The right-hand rail of a roller table carries 14 rollers of 50 mm diameter, 80 mm apart. Cartons of up to 100 kg run on them.

Lengths count from the first roller's axis at the infeed end, heights from the tops of the legs, and widths outwards from the rollers' ends. Roller axes are 70 mm up, with M8 threads in their ends. The legs stand at 10 and 1,110 mm; their M6 screws come from below, 24 mm out, 42 mm either side of each leg's middle. An end bar takes one more at -105. On top, M5 screws, also 24 mm out, hold a guard at -70, 310, 690 and 1,070 and an end stop at 1,192.

A control box, 124 mm long and 68 mm high, sits outside on two M5 screws at -110 and -40, 47.5 mm up. A cap closes the infeed end with two M4 screws, 20 mm out, 4 and 91 mm up. 150 a year.

A channel lying with its back to the rollers suits this: the web takes the roller screws, the flanges take everything above and below, and the roller screws are reached from the open outer side. It is sawn from extruded 6063-T6, 1,350 mm long, drilled and tapped.

At 95 mm high its top is level with the rollers, whose axes lie at 70 mm. The web is 5 mm thick with 9 mm holes. The flanges are 40 mm wide and 8 mm thick, so the M5 and M6 threads get eight turns or more and need no nuts. The cap's M4 threads go into the flanges' ends.

Strength is no concern. Half of a 100 kg carton at mid-span, 1,100 mm between legs, bends the rail by 490 N x 1,100³ / (48EI) = 0.14 mm.

Cut edges are broken by 0.25 mm, since hands reach them.

CAD program (CadQuery, mm):

```python
"""Side rail right. x runs outwards from the rollers' ends, z up from the tops of the legs, and y towards the end stop, with the first roller's axis at y = -2500."""

import cadquery as cq


def grid(xs, ys):
    return [(x, y) for x in xs for y in ys]


def row(count, pitch, middle=0.0):
    return [middle + pitch * (k - (count - 1) / 2) for k in range(count)]


def both(value):
    return -value, value


PITCH = {3: 0.5, 4: 0.7, 5: 0.8, 6: 1, 8: 1.25, 10: 1.5, 12: 1.75, 16: 2, 20: 2.5}
CLEAR = {3: 3.4, 4: 4.5, 5: 5.5, 6: 6.6, 8: 9, 10: 11, 12: 13.5, 16: 17.5, 20: 22}
EDGE_BREAK = 0.25  # on the cut edges that a hand meets, where the piece is too large for the tumbler
LEG_YS = (-1390, -2490)
LEG_HIGH = 535
LEG_PLATE_T = 10
SIDE_W, SIDE_H, SIDE_WEB, SIDE_FLANGE, SIDE_YS = 40, 95, 5, 8, (-2640, -1290)
SIDE_Z, SIDE_LINE = LEG_HIGH + LEG_PLATE_T, 24
SIDE_TOP = SIDE_Z + SIDE_H
LEG_SCREWS = both(42)
ROLLER_D = 50
ROLLER_PITCH = 80
ROLLER_Z = SIDE_TOP - ROLLER_D / 2
ROLLER_YS = row(14, ROLLER_PITCH, -1980)
SHORT_Y = -2605
GUARD_SCREWS = row(4, 380, -2000)
END_STOP_SCREW_Y = -1308
STATION_Y = -2575
STATION_SCREWS = grid(both(35), (0,))


def drill(d, depth, face, points):
    """Cutter for holes that run from the workplane against its normal."""
    return face.pushPoints(points).circle(d / 2).extrude(-depth)


def tap(piece, d, depth, face, points):
    """Blind thread, drilled three pitches deeper."""
    piece = piece.cut(drill(d, depth, face, points))
    return piece.cut(drill(d - PITCH[d], depth + 3 * PITCH[d], face, points))


SIDE_SECTION = [(0, 0), (SIDE_W, 0), (SIDE_W, SIDE_FLANGE), (SIDE_WEB, SIDE_FLANGE), (SIDE_WEB, SIDE_H - SIDE_FLANGE), (SIDE_W, SIDE_H - SIDE_FLANGE), (SIDE_W, SIDE_H), (0, SIDE_H)]
CAP_SCREWS = grid((SIDE_W / 2,), (SIDE_FLANGE / 2, SIDE_H - SIDE_FLANGE / 2))

below = [y + offset for y in LEG_YS for offset in LEG_SCREWS] + [SHORT_Y]
above = [END_STOP_SCREW_Y] + GUARD_SCREWS

# Channel, with its sharp outside edges chamfered
rail = (
    cq.Workplane("XZ", origin=(0, SIDE_YS[1], 0))
    .polyline(SIDE_SECTION)
    .close()
    .extrude(SIDE_YS[1] - SIDE_YS[0])
    .edges("<X or >X or <Y or >Y")
    .chamfer(EDGE_BREAK)
)

# Web: rollers and station
rail = rail.cut(drill(CLEAR[8], SIDE_WEB, cq.Workplane("YZ", origin=(SIDE_WEB, 0, ROLLER_Z - SIDE_Z)), grid(ROLLER_YS, (0,))))
rail = rail.cut(drill(CLEAR[5], SIDE_WEB, cq.Workplane("YZ", origin=(SIDE_WEB, STATION_Y, SIDE_H / 2)), STATION_SCREWS))

# Flanges
rail = rail.cut(drill(6, SIDE_FLANGE, cq.Workplane("XY", origin=(SIDE_LINE, 0, SIDE_FLANGE)), grid((0,), below)))
rail = rail.cut(drill(5, SIDE_FLANGE, cq.Workplane("XY", origin=(SIDE_LINE, 0, SIDE_H)), grid((0,), above)))

# End cap
rail = tap(rail, 4, 10, cq.Workplane("XZ", origin=(0, SIDE_YS[0], 0)), CAP_SCREWS)

result = rail
```
